A robotic mower's blade turns under a flat plastic floor, and along each side something must keep feet out while letting standing grass in. The datum is the floor's underside and a line of three screw bosses, for 4.2 mm screws 58 mm apart, running fore and aft. The blade's tip circle, 290 mm across, reaches 31 mm outboard of that line, and its underside can be set anywhere from 18 to 63 mm below the floor. The rear tyre's inner side is 89 mm outboard. The guard should cover at least 140 mm of length and reach at least 45 mm down. A foot or stone may push one spot with 20 N. The same part should fit both sides; 6,000 a year, in wet grass.

A closed skirt would press the grass flat before the blade, so I use a row of fingers. There are twelve at a pitch of 13 mm, each 7 mm wide, which leaves 6 mm gaps at the roots. They hang 47 mm outboard of the screws, 14 mm clear of the blade's tips, and end 66 mm below the floor, 3 mm below the lowest blade. The 45 mm asked for is too little: the blade goes down to 63 mm, so at its lowest it would turn 18 mm below such short fingers, where a foot can reach it.

Glass-filled nylon is stiff and tough enough for the job. A finger is 48 mm long and 4 mm thick at its root, so 20 N at its tip gives 20 × 48 / 14.3 = 67 MPa there, below the 100 MPa or so that this nylon bears when damp. The fingers grow from a solid strip, 4.5 mm thick, which ties them together and joins a 3 mm foot plate. Four low ribs stiffen the plate where it overhangs the screws.

The piece is symmetrical end to end, so turning it round fits it to the other side, and one mould is enough.

CAD program (CadQuery, mm):

```python
"""Comb. z = 0 is the face that lies against the floor's underside; the fingers hang at +y."""

import cadquery as cq

WALL = 3
DRAFT = 1
CLEAR = {3: 3.4, 3.5: 4, 4: 4.5, 4.2: 4.8, 4.8: 5.5, 5: 5.5, 6: 6.6, 8: 8.5}
FLOOR_Z = 88
COMB_Y = 161
COMB_FINGERS = 12
COMB_PITCH = 13
COMB_Z = (70, 22)  # roots and tips of the fingers, above the lawn; the lowest blade runs at 25
COMB_SCREW_Y, COMB_SCREW_X = 114, (-58, 0, 58)

long, reach = COMB_FINGERS * COMB_PITCH, COMB_Y - COMB_SCREW_Y

plate = (
    cq.Workplane("XY", origin=(0, reach / 2 - 3, 0))
    .rect(long + 2, reach + 12)
    .extrude(-WALL)
    .edges("|Z")
    .fillet(2)
)
bar = (
    cq.Workplane("XY", origin=(0, reach, -WALL))
    .rect(long, 4.5)
    .extrude(COMB_Z[0] - FLOOR_Z + WALL, taper=0.6)
)
fingers = (
    cq.Workplane("XY", origin=(0, reach, COMB_Z[0] - FLOOR_Z))
    .rarray(COMB_PITCH, 1, COMB_FINGERS, 1)
    .slot2D(7, 4)
    .extrude(COMB_Z[1] - COMB_Z[0], taper=0.6)
    .faces("<Z")
    .edges()
    .fillet(1.2)  # the draft leaves the tips 3 mm thick
)
ribs = (
    cq.Workplane("XY", origin=(0, reach - 13, -WALL))
    .rarray(3 * COMB_PITCH, 1, 4, 1)
    .rect(2, 24)
    .extrude(-6, taper=DRAFT)
)

result = (
    plate.union(bar)
    .union(fingers)
    .union(ribs)
    .faces(">Z")
    .workplane(origin=(0, 0, 0))
    .pushPoints([(x, 0) for x in COMB_SCREW_X])
    .hole(CLEAR[4.2])
)
```
